Screwed to the side of a 500 mm deep switch, this member slides in a rack rail and carries 75 N. Datum: x from the front post, y from the outer rail's outer face, z from mid-height; mm.

- Switch side at y 22.05; M4 holes at z 0, x 20, 170, 292, 354, 416, 478.
- Outer rail: lips at y 18.8 to 20, edges at z ±15, ending at x 613, its stiffest place. Behind them, free space from y 15.3, z ±18.8.
- Post's edge at y 16.05: pass inboard of it.
- A spring catch mounts at x 186 with its face at y 20.25; its head, 16 wide, ends at x 285 and must deflect to the switch.
- A 16.6 high ear is welded inside the front.
- Latch claws, z ±9 to ±10.5, swing up to the switch ahead of x 3.
- Let air through sideways.
- 50,000 a year.

The shape follows from the lips. A hat section in 1.0 mm galvanised DX51D has its web on the switch, flat steps at z ±14.75 riding on the lip edges, and brims behind the lips. The brims start at y 16.3, 0.25 mm inboard of the post's edge, and overlap each lip by 2.9 mm, so the switch can't tip out.

I run it back to x 610, beyond the switch, so that its tail rests on the outer rail's stiff end. There the steps finish in ramps 10 mm long, which lead the rail in.

Windows 21.8 high pass the air and leave a land at every screw. One of them gives the catch room to move, and the front one is open for the claws. An embossed pad 0.8 high brings the catch's seat to y 20.25.

It is made in a progressive die and greased for the slide.

CAD program (FreeCAD, mm):

```python
"""Inner rail. A hat section whose flat steps ride on the outer lips. They end in ramps, which lead the brims past the post and into the outer rail."""

import FreeCAD as App
import Part
from FreeCAD import Vector

CORNER = 0.8  # of punched outlines
RELIEF = 1.4  # slots beside bends
PLAY = 0.25  # a side, between pieces that slide
RACK_HOLES = 465.1
RACK_OPENING = 450
PEG_Y = 8.5
POST_EDGE = PEG_Y + (RACK_HOLES - RACK_OPENING) / 2
SWITCH_WIDTH, FLOAT = 438, 1  # each inner rail floats sideways, for holes 465.1 +- 1.6 apart
HEIGHT = 40
LIP = 5
PLATE_DEPTH = POST_EDGE + PLAY - FLOAT
INNER_T, INNER_R, INNER_START, INNER_LENGTH = 1, 0.8, -1.5, 610
BRIM_END, RAMP, RAMP_RISE = INNER_LENGTH - 16, 10, 2.7
BRIM_Y, BRIM_HALF, STEP_HALF = PLATE_DEPTH + FLOAT, 17.9, HEIGHT / 2 - LIP - PLAY
INNER_FACE = PEG_Y + (RACK_HOLES - SWITCH_WIDTH) / 2
SCREW_PITCH, SCREW_LAND, SCREW_HOLE, PORT_HALF = 62, 5, 4.5, 10.9
SCREW_HOLES = [(20, 0), (170, 0)] + [(292 + i * SCREW_PITCH, 0) for i in range(4)]
PORTS = [(-10, 3), (28, 66), (70, 119), (123, 164), (199, 287)]  # the first is open, and clears the claws
PORTS += [(x + SCREW_LAND, x + SCREW_PITCH - SCREW_LAND) for x, _ in SCREW_HOLES[2:-1]]
PAD_X, PAD_L, PAD_W, PAD_H = 186, 16, 6.5, 0.8
CATCH_RIVETS = [(PAD_X - 4.5, 0), (PAD_X + 4.5, 0)]
CATCH_HOLE = 2.1
X, Y, Z = Vector(1, 0, 0), Vector(0, 1, 0), Vector(0, 0, 1)


def both_sides(half):
    """An outline that is symmetric about mid-height, from its upper half."""
    return half + [(y, -z) for y, z in reversed(half)]


def prism(points, direction):
    """Extrusion of a closed polygon."""
    return Part.Face(Part.makePolygon(points + points[:1])).extrude(direction)


def edges_along(shape, axis):
    """The straight edges that are parallel to an axis."""
    return [
        e for e in shape.Edges
        if isinstance(e.Curve, Part.Line) and abs(e.tangentAt(e.FirstParameter).dot(axis)) > 0.9999
    ]


def web_block(x, length, width, radius):
    """A block with rounded corners, from the web's outer face to the depth of the pad."""
    depth = INNER_T + PAD_H
    block = Part.makeBox(length, depth, width, Vector(x - length / 2, INNER_FACE - depth, -width / 2))
    return block.makeFillet(radius, edges_along(block, Y))


t, nose, root = INNER_T, BRIM_END + RELIEF, BRIM_Y + RAMP_RISE + CORNER

# hat section, with its bends
outside = both_sides([(BRIM_Y + t, BRIM_HALF), (BRIM_Y + t, STEP_HALF), (INNER_FACE, STEP_HALF)])
inside = both_sides([(BRIM_Y, BRIM_HALF), (BRIM_Y, STEP_HALF - t), (INNER_FACE - t, STEP_HALF - t)])
part = prism([Vector(INNER_START, y, z) for y, z in outside + inside[::-1]], X * (INNER_LENGTH - INNER_START))
bends = [e for e in edges_along(part, X) if abs(e.CenterOfMass.z) < BRIM_HALF - t]
part = part.makeFillet(
    INNER_R, [e for e in bends if BRIM_Y + t / 2 < e.CenterOfMass.y < INNER_FACE - t / 2]
)
bends = [e for e in edges_along(part, X) if abs(e.CenterOfMass.z) < BRIM_HALF - t]
part = part.makeFillet(
    INNER_R + t,
    [e for e in bends if e.CenterOfMass.y < BRIM_Y + 0.01 or e.CenterOfMass.y > INNER_FACE - 0.01],
)

# the brims end before the ramps
part = part.cut(
    Part.makeBox(INNER_LENGTH - BRIM_END, root - BRIM_Y, 2 * BRIM_HALF + 2,
                 Vector(BRIM_END, BRIM_Y, -BRIM_HALF - 1))
)
part = part.makeFillet(1, [e for e in edges_along(part, Y) if abs(e.CenterOfMass.z) > BRIM_HALF - 0.01])

# ramps
outline = [(nose, root), (nose, BRIM_Y), (INNER_LENGTH - RAMP, BRIM_Y),
           (INNER_LENGTH, BRIM_Y + RAMP_RISE), (INNER_LENGTH, root)]
ramp = prism([Vector(x, y, STEP_HALF - t) for x, y in outline], Z * t)
for (x, y), radius in ((outline[2], 3), (outline[1], CORNER), (outline[3], 0.5)):
    middle = Vector(x, y, STEP_HALF - t / 2)
    ramp = ramp.makeFillet(
        radius, [e for e in edges_along(ramp, Z) if e.CenterOfMass.distanceToPoint(middle) < 0.01]
    )
part = part.fuse([ramp, ramp.mirror(Vector(0, 0, 0), Z)]).removeSplitter()

# embossed pad; length and width are those of its flat top
pad = web_block(PAD_X, PAD_L + 2 * PAD_H, PAD_W + 2 * PAD_H, 2 + PAD_H)
pad = pad.makeChamfer(PAD_H, [e for e in pad.Edges if e.CenterOfMass.y < INNER_FACE - t - PAD_H / 2])
part = part.fuse(pad).removeSplitter().cut(pad.translated(Y * t))

# ports and holes
for start, end in PORTS:
    part = part.cut(web_block((start + end) / 2, end - start, 2 * PORT_HALF, 1.5))
for places, d in ((SCREW_HOLES, SCREW_HOLE), (CATCH_RIVETS, CATCH_HOLE)):
    for x, z in places:
        part = part.cut(Part.makeCylinder(d / 2, t + PAD_H, Vector(x, INNER_FACE, z), Vector(0, -1, 0)))

result = part.removeSplitter()
Part.show(result)
```
